- Rear half of a controller's housing, hung on a toy lamp by two snap pins.
- Datum: centre of the board's rear face, z away from the board. The lamp's plates stand at z = 10.2.
- Front half: 62 mm square at z = 0. Its 4.8 mm bosses end at z = 3.6, at (±11.5, 9.3) and (±11.5, -26.6), for 2.2 mm screws with 4.2 mm heads.
- Hanging pins along z at (±16, -16): 4.8 mm, lips opening 7 mm behind the outer face.
- Board: 58 mm square. Plugs up to 9.7 mm wide enter both sides at y = ±7.1 and ±21.3, except one of 11.7 mm at the +x side, y = 21.3. Two enter the top at x = -13.5 and -2.5. Sockets are 4.8 mm high.
- Pin header 30.5 x 7.5 mm at (0, 0.7), up to z = 7.7. Lamp at (-16, -8), buzzer at (0, -22).
- Push switch at (9, 20.5): 1.5 mm high, 0.25 mm stroke, pressed from outside.
- 10,000 a year.

Plugs enter from three sides, which could mean three slides. Placing the split at the board's face turns every socket window into a notch in the rim, so ABS in a two-plate mould is enough. The wider notch, 12.6 mm against 11.4 mm, marks the odd plug's place.

The shell is 8.1 mm deep with 1.5 mm walls. That leaves 2.1 mm to the lamp's plates and keeps the header pins 0.4 mm below the face. Four pin bosses end 7 mm behind the face, where the lips catch. Two carry the case; the upper pair is free for other builds.

Screw bosses have 1 mm deep seats that centre the front's bosses, and wells that sink the heads. Six ribs hold the board's edge down.

The switch needs no separate button. A tab 3.4 mm wide is cut free in the wall and thinned to 0.9 mm, with a peg 0.2 mm above the switch. Moving 0.45 mm at 8 mm from its root strains it by 1.5 x 0.9 x 0.45 / 8² = 0.9%, which ABS takes repeatedly.

CAD program (CadQuery, mm):

```python
"""Case back."""

import math
import cadquery as cq

PITCH = 8
BEAM_W, BEAM_T = 7.4, 7.8
HALF = BEAM_T / 2
HOLE_D = 4.84                                # at its narrowest; draft opens it to 4.9
BORE_D, BORE_T = 6, 0.8
CATCH = BEAM_T - BORE_T                      # from a face to the shoulder that a pin's lip springs behind
DRAFT, CASE_DRAFT, WALL, RIB = 0.5, 1, 1.5, 1
CLEAR_D = 2.4
WELL_D = 4.6
BOSS_D = 4.8
SPIGOT_L = 1
LEAD_IN = 0.3
CASE = 62
CASE_R = 4
CASE_BACK = 8.1
CASE_EDGE = 1.2
PORT_PITCH, PORT_W, PORT_H, PORT_AT = 14.2, 11.4, 5.6, 24
PORT_Y = [(k - 1.5) * PORT_PITCH for k in range(4)]
SUPPLY_PORT, SUPPLY_W = (PORT_AT, PORT_Y[3], 90, 5), 12.6  # five ways: the lead's live end is 2 wider than any sensor port's mouth
TOP_PORT_X, TOP_PORT_W = -8, 22
CASE_PINS = [(x, y) for x in (-2 * PITCH, 2 * PITCH) for y in (-2 * PITCH, 2 * PITCH)]
UPPER_SCREWS = [(-11.5, 9.3), (11.5, 9.3)]
LOWER_SCREWS = [(-11.5, -26.6), (11.5, -26.6)]
BOSS_TOP, WELL_FLOOR = 3.6, 4.8
HEADER_Y = 0.7
HEADER_WINDOW = (33, 9.4)
PILOT_LAMP = (-16, -8)
BUZZER_AT = (0, -22)
KEY_AT, KEY_W, KEY_ROOT, KEY_SLIT = (9, 20.5), 3.4, 28.5, 1
KEY_T = 0.9
KEY_SWITCH_H = 1.5
KEY_PLAY = 0.2
BOTH = (-1, 1)


def pads(z, width, height, spots=((0, 0),), radius=0):
    """Rectangles at height z."""
    plane = cq.Workplane("XY", origin=(0, 0, z)).pushPoints(list(spots))
    if radius:
        return plane.placeSketch(cq.Sketch().rect(width, height).vertices().fillet(radius))
    return plane.rect(width, height)


def discs(z, diameter, spots=((0, 0),)):
    """Circles at height z."""
    return cq.Workplane("XY", origin=(0, 0, z)).pushPoints(list(spots)).circle(diameter / 2)


def pin_hole():
    """The pin hole along z, with a counterbore at each end."""
    slope = math.tan(math.radians(DRAFT))
    shoulder = HALF - BORE_T
    return (
        cq.Workplane("XZ")
        .polyline([
            (0, 0),
            (HOLE_D / 2, 0),
            (HOLE_D / 2 + shoulder * slope, shoulder),
            (BORE_D / 2, shoulder),
            (BORE_D / 2 + (BORE_T + 0.1) * slope, HALF + 0.1),
            (0, HALF + 0.1),
        ])
        .close()
        .revolve(360, (0, 0), (0, 1))
        .mirror("XY", union=True)
    )


CASE_IN = CASE - 2 * WALL
CASE_RIBS = [(sx * (CASE_IN / 2 - 1), k * PORT_PITCH) for sx in BOTH for k in (-1, 0, 1)]


def back_room():
    """The hollow of the case's back, with the sockets' notches and the thinned wall of the key."""
    ports = [(s * CASE / 2, y) for s in BOTH for y in PORT_Y]
    key_wall = [(KEY_AT[0], KEY_ROOT - 5.4)]
    return (
        pads(0, CASE_IN, CASE_IN, radius=CASE_R - WALL).extrude(CASE_BACK - WALL, taper=CASE_DRAFT)
        .union(pads(0, 6, PORT_W, ports).extrude(PORT_H, taper=CASE_DRAFT))
        .union(pads(0, 6, SUPPLY_W, [(CASE / 2, SUPPLY_PORT[1])]).extrude(PORT_H, taper=CASE_DRAFT))
        .union(pads(0, TOP_PORT_W, 6, [(TOP_PORT_X, CASE / 2)]).extrude(PORT_H, taper=CASE_DRAFT))
        .union(pads(CASE_BACK - WALL, KEY_W + 3 * KEY_SLIT, 12.2, key_wall, 1).extrude(WALL - KEY_T, taper=10))
    )


ceiling, screws = CASE_BACK - WALL, UPPER_SCREWS + LOWER_SCREWS
piece = (
    pads(0, CASE, CASE, radius=CASE_R)
    .extrude(CASE_BACK, taper=CASE_DRAFT)
    .faces(">Z")
    .edges()
    .fillet(CASE_EDGE)
    .cut(back_room())
    .union(discs(ceiling, BEAM_W - 0.2, CASE_PINS).extrude(CASE_BACK - CATCH - ceiling, taper=DRAFT))
)
for x, y in CASE_PINS:
    piece = piece.cut(pin_hole().translate((x, y, CASE_BACK - HALF)))

piece = (
    piece
    .union(discs(ceiling, WELL_D + 2.2, screws).extrude(BOSS_TOP - SPIGOT_L - ceiling, taper=DRAFT))
    # seats of the front's drafted bosses
    .cut(discs(BOSS_TOP - SPIGOT_L, BOSS_D, screws).extrude(SPIGOT_L, taper=DRAFT))
    .cut(discs(BOSS_TOP - SPIGOT_L, BOSS_D + 2 * LEAD_IN, screws).extrude(2 * LEAD_IN, taper=45))
    .cut(discs(CASE_BACK, WELL_D + 0.1, screws).extrude(WELL_FLOOR - CASE_BACK, taper=DRAFT))
    .cut(discs(BOSS_TOP, CLEAR_D, screws).extrude(WALL))
    .union(pads(ceiling, 3, RIB + 0.1, CASE_RIBS).extrude(-ceiling, taper=DRAFT))
)

# windows of the header, the pilot lamp and the buzzer
piece = (
    piece
    .cut(pads(ceiling, *HEADER_WINDOW, [(0, HEADER_Y)], 1).extrude(WALL))
    .cut(pads(ceiling, 4.5, 4.5, [PILOT_LAMP], 0.4).extrude(WALL))
    .cut(discs(ceiling, 1.5, [(BUZZER_AT[0] + 3 * k, BUZZER_AT[1]) for k in (-1, 0, 1)]).extrude(WALL))
)

# the key: a tab that bends, with a peg down to its switch
key_x, key_y = KEY_AT
inner, outer = KEY_W / 2, KEY_W / 2 + KEY_SLIT
key_slit = (
    cq.Workplane("XY", origin=(0, 0, ceiling))
    .moveTo(key_x - outer, KEY_ROOT)
    .lineTo(key_x - outer, key_y)
    .threePointArc((key_x, key_y - outer), (key_x + outer, key_y))
    .lineTo(key_x + outer, KEY_ROOT)
    .lineTo(key_x + inner, KEY_ROOT)
    .lineTo(key_x + inner, key_y)
    .threePointArc((key_x, key_y - inner), (key_x - inner, key_y))
    .lineTo(key_x - inner, KEY_ROOT)
    .close()
    .extrude(WALL)
)
key_peg = discs(CASE_BACK - KEY_T, 2, [KEY_AT]).extrude(
    KEY_SWITCH_H + KEY_PLAY + KEY_T - CASE_BACK, taper=CASE_DRAFT
)

result = piece.cut(key_slit).union(key_peg)
```
